Design the plate that joins an engraving table to its guides and ball nut. The datum is the plate's centre, level with the tops of four guide blocks. The blocks are 34 × 61.4 mm, centred 64 mm apart along the travel and 240 mm across it, each with M4 threads on a 26 mm square. A nut housing meets the underside at the same level, with M5 threads 1 mm behind and 13 mm ahead of centre, 14 mm to either side. Two upright bars 12 mm thick and 150 mm long stand on the plate, 88 mm to either side, with M6 threads at 0 and ±50 mm along the travel. A switch flag goes on the rear end, 120 mm to the right as seen from the front, looking to the rear. Sheet channels hang 23 mm above the blocks. The load is 480 N, possibly all on one bar; chips fall nearby. Yearly need: 150.

Four blocks must run parallel under one flat plate, so I mill it from 6061-T6, 280 × 127 × 12 mm. That covers the blocks fully and stays 11 mm below the channels.

- A rib 3 mm deep and 2.5 mm wide is milled under the plate. The blocks of one rail are pushed against it. The other blocks and the nut housing are tightened where they run, so nothing is forced.
- Block and housing screws are counterbored from above. The bars' M6 screws are counterbored from below, since the bars cover that place on top.
- With 480 N on one bar, 32 mm from the line of blocks, the bending moment is 13.3 N m. Through the row of counterbores that is about 6 MPa.
- Two M3 threads in the rear end hold the flag.
- It is anodised against wear and dirt.

The model, in CadQuery:

```python
"""Saddle."""

import cadquery as cq


def both(size, middle=0):
    return middle - size, middle + size


PITCH = {3: 0.5, 4: 0.7, 5: 0.8, 6: 1, 8: 1.25, 10: 1.5, 12: 1.75}
CLEAR = {3: 3.4, 4: 4.5, 5: 5.5, 6: 6.6, 8: 9, 10: 11, 12: 13.5}
SINK = {3: (6.5, 3.5), 4: (8, 4.5), 5: (10, 5.5), 6: (11, 6.5)}  # counterbores: across, deep
BLOCK_W = 34
BLOCK_PITCH = 26
BLOCKS_APART = 64
DATUM_H = 3
DATUM_W = 2.5
CARRIER_L, CARRIER_T = 127, 12
FLAG_SCREWS = [(y, 0) for y in both(4.5)]
SLOT_X = 88
SADDLE_W = 280
GAUGE = 240


def tap(body, m, face, spots, depth):
    """A blind thread, with the core hole that runs on under it."""
    core = round(m - PITCH[m] + 0.04, 1)
    return (
        body.copyWorkplane(face).pushPoints(spots).hole(m, depth)
        .copyWorkplane(face).pushPoints(spots).hole(core, depth + 2 * PITCH[m])
    )


def carrier(gauge, width):
    """The plate that rides on an axis' four blocks and its nut. The blocks of one rail lie against its rib; the others and the nut are tightened where they run."""
    rib = BLOCK_W / 2 - gauge / 2
    block_holes = [
        (x, y)
        for block_x in both(BLOCKS_APART / 2)
        for block_y in both(gauge / 2)
        for x in both(BLOCK_PITCH / 2, block_x)
        for y in both(BLOCK_PITCH / 2, block_y)
    ]
    top = cq.Workplane("XY", origin=(0, 0, CARRIER_T))
    housing = cq.Workplane("XY", origin=(6, 0, CARRIER_T))
    flag = cq.Workplane("YZ", origin=(-CARRIER_L / 2, gauge / 2, CARRIER_T / 2)).workplane(invert=True)

    datum = (
        cq.Workplane("XY", origin=(0, rib, -DATUM_H))
        .box(CARRIER_L, DATUM_W, DATUM_H, centered=(True, False, False))
    )
    plate = (
        cq.Workplane("XY")
        .box(CARRIER_L, width, CARRIER_T, centered=(True, True, False))
        .union(datum)
        .copyWorkplane(top)
        .pushPoints(block_holes)
        .cboreHole(CLEAR[4], *SINK[4])
        .copyWorkplane(housing)
        .rarray(14, 28, 2, 2)
        .cboreHole(CLEAR[5], *SINK[5])
    )
    return tap(plate, 3, flag, FLAG_SCREWS, 6)


saddle = (
    carrier(GAUGE, SADDLE_W)
    .copyWorkplane(cq.Workplane("XY").workplane(invert=True))
    .rarray(50, 2 * SLOT_X, 3, 2)
    .cboreHole(CLEAR[6], *SINK[6])
)

result = saddle
```
